Inside a small drone, a battery pack slides in from the tail, and the flight board sits right above it. Design the part between the two. Datum: the pack's front lower edge, on the centreline.

The pack is 67.9 long, 30.8 wide and 11.2 high, and runs on rails of the lower body. The part rests on four posts at 9.3 and 34.3 behind, 18.4 each side, 8.5 up, with 1.4 mm screws. The board's underside is 14.6 up, with screws at 5.3 and 40.8 behind, 12.9 each side. A roof boss comes down to 14.1 up, 57.3 behind, for a 1.7 mm screw from below.

A contact plug, 7.4 wide, hangs from the board 1.4 to 5.3 ahead; its blades reach 5 behind. A power button's 2 mm stem rises 10 ahead and presses on the board. Motor leads climb 17.7 from the centreline, 48 to 52 behind, and must not touch the moving pack. The board runs warm, perhaps to 77 C. Quantity: 100,000 a year.

The pack needs a guide on three sides and a stop in front, and that makes the part an upside-down tray: a 0.95 mm roof with walls of about 1.1 mm. It leaves the pack 0.25 mm at each side and above. The mouth is bevelled so that the pack finds its way in.

Four ears take the screws into the posts, and four short posts on the roof carry the board. A cross rib ties the front pair, because they take the push on the button. A tongue reaches forward to guide the button's stem, and a slot lets the contact plug and its blades through.

The walls end halfway down the pack, except near the tail, where aprons reach below its underside and keep the motor leads off it. Three windows, 11 x 19 mm, open the roof. ABS takes the screws directly, but the board's heat comes close to its limit of about 80 C and has to be tested.

The model, in FreeCAD:

```python
"""Battery bay. The roof and walls that guide the pack; it carries the flight board and guides the button.

X runs toward the tail and Z up; the brief's datum, the pack's front lower edge, lies at X = -20.3, Z = 18.
"""

import math
import FreeCAD as App
import Part
from FreeCAD import Vector

SIDES = (1, -1)
WALL, THIN, DRAFT = 1.0, 0.95, 0.6
BIG, SMALL = dict(d=1.7, pilot=1.3, clear=1.9, head=3.2, boss=3.6), dict(d=1.4, pilot=1.1, clear=1.6, head=2.7, boss=3.1)  # tapping screws
SCREW_SEAT = 1.1  # plastic under a screw's head
TAIL_SCREW, TAIL_SCREW_Z = (37, 0), 32.1
PACK_FRONT = -20.3
PACK_Y = 15.4
PACK_TOP = 29.2
BAY_PLAY = 0.25
BAY_LOW, BAY_END, BAY_EARS, BAY_EAR_Y, BAY_EAR_Z = 23.5, 41.5, (-11, 14), 18.4, 26.5
APRON_X, APRON_LOW = (24, 39), 16.8  # the bay's walls reach down between the pack and the rear rotors' leads
BAY_ROOF, BAY_RIB_X = PACK_TOP + BAY_PLAY, (-14.1, -12.7)
BOARD_Z = 32.6
BOARD_SCREWS = [(x, side * 12.9) for x in (-15, 20.5) for side in SIDES]
BLADE_PLUG_X = (-25.6, -21.7)
CONTACT_W = 7.4
BUTTON_X = -30.3
STEM_D = 2


def tan(a):
    return math.tan(math.radians(a))


def oblong(x0, x1, y0, y1, z, r=0):
    """A rectangular wire at height z, its corners rounded by r."""
    if not r:
        return Part.makePolygon([Vector(x0, y0, z), Vector(x1, y0, z), Vector(x1, y1, z), Vector(x0, y1, z), Vector(x0, y0, z)])
    centres = [(x1 - r, y0 + r), (x1 - r, y1 - r), (x0 + r, y1 - r), (x0 + r, y0 + r)]
    arcs = [Part.makeCircle(r, Vector(x, y, z), Vector(0, 0, 1), 90 * i - 90, 90 * i) for i, (x, y) in enumerate(centres)]
    edges = []
    for arc, following in zip(arcs, arcs[1:] + arcs[:1]):
        edges += [arc, Part.makeLine(arc.Vertexes[-1].Point, following.Vertexes[0].Point)]
    return Part.Wire(edges)


def block(x0, x1, y0, y1, z0, z1, draft=0, r=0):
    """A rectangular plan outline raised from z0 to z1, narrowing by the draft."""
    y0, y1 = sorted((y0, y1))
    base = oblong(x0, x1, y0, y1, z0, r)
    if draft:
        inset = (z1 - z0) * tan(draft)
        end = oblong(x0 + inset, x1 - inset, y0 + inset, y1 - inset, z1, max(r - inset, 0))
        return Part.makeLoft([base, end], True, True)
    return Part.Face(base).extrude(Vector(0, 0, z1 - z0))


def across(points, near, far):
    """A side view, given as (x, z) points, extruded from near to far across the aircraft."""
    wire = Part.makePolygon([Vector(x, near, z) for x, z in points + points[:1]])
    return Part.Face(wire).extrude(Vector(0, far - near, 0))


def post(at, d, z0, z1, draft=0):
    """A boss or hole along Z, d across at z1 and wider at z0 by the draft."""
    base, long = Vector(*at, z0), z1 - z0
    return Part.makeCone(d / 2 + long * tan(draft), d / 2, long, base) if draft else Part.makeCylinder(d / 2, long, base)


def bay_hollows():
    y, roof = PACK_Y + BAY_PLAY, BAY_ROOF
    wide = y + (roof - APRON_LOW + 0.5) * tan(DRAFT)
    lead_in = across([(BAY_END - 1.5, roof), (BAY_END + 0.5, roof + 0.5), (BAY_END + 0.5, roof - 1)], -y, y)
    return [block(PACK_FRONT - 0.17, BAY_END + 2, -wide, wide, APRON_LOW - 0.5, roof, DRAFT), lead_in, post(TAIL_SCREW, BIG["head"] + 0.4, roof - 1, TAIL_SCREW_Z - SCREW_SEAT)]


def apron(near, far):
    """Side view of the bay's apron, from near to far across the aircraft."""
    (front, rear), lean = APRON_X, 1
    return across([(front, BAY_LOW), (front + lean, APRON_LOW), (rear - lean, APRON_LOW), (rear, BAY_LOW)], near, far)


y, top, front = PACK_Y + BAY_PLAY + WALL + 0.12, BAY_ROOF + THIN, PACK_FRONT - THIN - 0.1
spread = (BAY_LOW - APRON_LOW) * tan(DRAFT)
bay = block(front - spread, BAY_END + spread, -y - spread, y + spread, APRON_LOW, top, DRAFT, 0.5)
bay = bay.cut(block(front - 1, BAY_END + 1, -y - 1, y + 1, APRON_LOW, BAY_LOW).cut(apron(-y - 1, y + 1)))

parts = [
    block(BUTTON_X - 2.8, front + 1, -6.5, 6.5, BAY_ROOF, top, r=2),
    block(BAY_END - 2, BAY_END - 0.08, 0.6 - y, y - 0.6, BAY_ROOF, top + 0.45),  # over the mouth's lead-in
    post(TAIL_SCREW, BIG["head"] + 0.4 + 2 * THIN, BAY_ROOF, TAIL_SCREW_Z, DRAFT),
]
parts += [post(at, SMALL["boss"], BAY_ROOF, BOARD_Z, DRAFT) for at in BOARD_SCREWS]
parts.append(block(*BAY_RIB_X, 0.6 - y, y - 0.6, BAY_ROOF, top + 1, DRAFT))  # ties the front posts, which take the push on the button
ears = [(x, side * BAY_EAR_Y) for x in BAY_EARS for side in SIDES]
parts += [block(x - 1.8, x + 1.8, v * (y - 0.6) / BAY_EAR_Y, v * (1 + 1.6 / BAY_EAR_Y), BAY_EAR_Z, BAY_EAR_Z + WALL, r=0.4) for x, v in ears]
bay = bay.multiFuse(parts).removeSplitter()

bay = bay.cut(bay_hollows())
holes = [post(TAIL_SCREW, BIG["clear"], BAY_ROOF, BOARD_Z), post((BUTTON_X, 0), STEM_D + 0.3, BAY_LOW, BOARD_Z),
         block(BLADE_PLUG_X[0] - 0.3, PACK_FRONT + 6, -CONTACT_W / 2 - 0.3, CONTACT_W / 2 + 0.3, BAY_LOW - 1, BOARD_Z, r=0.5)]
holes += [block(x, x + 11, -9.5, 9.5, BAY_LOW, BOARD_Z, r=2) for x in (-8, 6, 20)]
holes += [post(at, SMALL["pilot"], BAY_ROOF - 1, BOARD_Z) for at in BOARD_SCREWS] + [post(at, SMALL["clear"], BAY_EAR_Z, BAY_EAR_Z + WALL) for at in ears]
bay = bay.cut(holes)

result = bay.removeSplitter()
Part.show(result)
```
